- Fixes a rubber ball foot to the end of a drone's landing runner.
- Datum: the ball's centre, on the runner's axis, which lies level.
- Runner: carbon tube, 12 mm outside, ending 15 mm short of the datum.
- Ball: 46 mm across, with a flat 20.5 mm from its centre, facing the runner. The flat is 20.9 mm across and has a blind hole 17.1 mm wide and 28 mm deep.
- Load: 97 N upward at the ball's centre in a hard landing.
- Used outdoors on wet ground.
- 240 a year.

Round, coaxial and small: this is a lathe part, cut from PA6 rod, which is tough and doesn't corrode.

A spigot 17 mm across and 27 mm long fills the ball's hole and leaves 1 mm at its bottom for glue. Behind it a 21 mm shoulder meets the ball's flat. From there a 28 mm cone falls to 14.5 mm, leaving a 1.2 mm wall at the mouth, so the grip on the carbon tube ends softly.

The socket is 12.1 mm wide and 33.5 mm deep. It runs 5.5 mm past the shoulder, so the tube itself crosses the step where the nylon narrows. Beyond the tube's end the spigot is solid: 97 N × 15 mm over 482 mm³ gives 3 MPa.

CAD program (CadQuery, mm):

```python
"""Ferrule. The origin lies on the runner's axis at the shoulder, 20.5 mm short of the ball's centre; z points into the ball."""

import cadquery as cq

SKID_D = 12
FERRULE_D = (14.5, 21)
FERRULE_L = 28
FERRULE_SPIGOT = (17, 27)
FERRULE_BORE_L = 33.5


def make_ferrule():
    bore = (
        cq.Workplane("XY", origin=(0, 0, -FERRULE_L))
        .circle(SKID_D / 2 + 0.05)
        .extrude(FERRULE_BORE_L)
    )
    return (
        cq.Workplane("XZ")
        .polyline(
            [
                (0, -FERRULE_L),
                (FERRULE_D[0] / 2, -FERRULE_L),
                (FERRULE_D[1] / 2, 0),
                (FERRULE_SPIGOT[0] / 2, 0),
                (FERRULE_SPIGOT[0] / 2, FERRULE_SPIGOT[1]),
                (0, FERRULE_SPIGOT[1]),
            ]
        )
        .close()
        .revolve(360, (0, 0), (0, 1))
        .faces(">Z")
        .edges()
        .chamfer(1)
        .cut(bore)
    )


result = make_ferrule()
```
